- Job: closes the opening through which a robot vacuum's stair sensor sees the floor. 300,000 a year.
- Datum: middle of the window's outer face, x lengthwise, z up into the robot. The floor is 13.5 mm below.
- Opening in the base: 26.3 × 8.3 mm at its narrowest, 7 mm deep. At its top a recess 29.4 mm long and 5 mm wide starts at z 5.7.
- An infrared lamp stands at x +4.5 and a receiver at x −4.5. Both point straight down, and both must meet one spot on the floor.
- Their black holder presses down at z 7. Its block, 14.4 × 5.3 mm, reaches down to z 3.8.
- From that block a bar, 3.4 × 5.2 mm, goes on to z 0 between lamp and receiver, so that no light crosses inside the window.
- Dust, and wiping with a damp cloth.

The window must pass infrared, bend two beams and let a dark bar through. Polycarbonate is clear and tough, and moulding makes the optics and the seat in one shot.

It is a cup, 26 × 8 mm and 7 mm high, with 1.2 mm walls. A tab at each end, 1.3 mm thick, lies in the recess, where the holder clamps it. No screw or glue is needed.

Each half of the floor carries a 28 degree prism, 4.5 mm long and thick toward the middle. With an index of 1.585 the beam leaves about 17 degrees off vertical. From 4.5 mm off centre, less the shift inside the plastic, the beams cross about 13 mm below the face, close to the floor at 13.5 mm.

A slot of 3.6 × 5.4 mm between the panes takes the bar with 0.1 mm each side. The side walls keep both panes in one piece.

The part in OpenSCAD (millimetres):

```openscad
// Drop window. A clear cup. Its floor is two panes, parted by a slot for the holder's black bar, and each carries a prism.

$fn = 96;
eps = 0.01;

WALL = 3.0;
BOSS_DRAFT = 0.6;
LEDGE = 17.5;
DECK = LEDGE + WALL;
SENSOR_L = 26;
SENSOR_W = 8;
SENSOR_Z = 13.5;
// the black bar across each window, and the window's wall
DIVIDER = 3.4;
PANE_T = 1.2;
// prisms turn the lamp's beam and the receiver's view to one spot of the floor
LAMP_X = 4.5;
PRISM = 28;
PRISM_L = 4.5;

height = DECK - SENSOR_Z;
bar = DIVIDER / 2 + 0.1;
inner = SENSOR_W - 2 * PANE_T;

near = LAMP_X - PRISM_L / 2;
far = LAMP_X + PRISM_L / 2;
rise = PRISM_L * tan(PRISM);

// A block with rounded corners, true at its top z1 and narrowing by the taper down to z0.
module drafted_pane(width, length, radius, z0, z1, taper) {
    hull()
        for (x = [-1, 1], y = [-1, 1])
            translate([x * (width / 2 - radius), y * (length / 2 - radius), z0])
                cylinder(h = z1 - z0, r1 = radius - (z1 - z0) * tan(taper), r2 = radius);
}

// A block centred on the z axis, from z0 to z1.
module block(width, length, z0, z1) {
    translate([-width / 2, -length / 2, z0])
        cube([width, length, z1 - z0]);
}

// The right side's prism, rooted in the floor.
module prism() {
    rotate([90, 0, 0])
        linear_extrude(inner, center = true)
            polygon([
                [near, PANE_T - eps],
                [far, PANE_T - eps],
                [far, PANE_T],
                [near + 0.05, PANE_T + rise],
                [near, PANE_T]
            ]);
}

// A feature of the right side and its twin on the left.
module pair() {
    children();
    mirror([1, 0, 0]) children();
}

module window() {
    difference() {
        union() {
            difference() {
                union() {
                    drafted_pane(SENSOR_L, SENSOR_W, 1, 0, height, BOSS_DRAFT);
                    block(SENSOR_L + 2.2, 4.6, height - 1.3, height);
                }
                drafted_pane(SENSOR_L - 2 * PANE_T, inner, 0.8, PANE_T, height + eps, BOSS_DRAFT);
            }
            pair() prism();
        }
        block(2 * bar, inner - 0.2, -eps, PANE_T + eps);
    }
}

window();
```
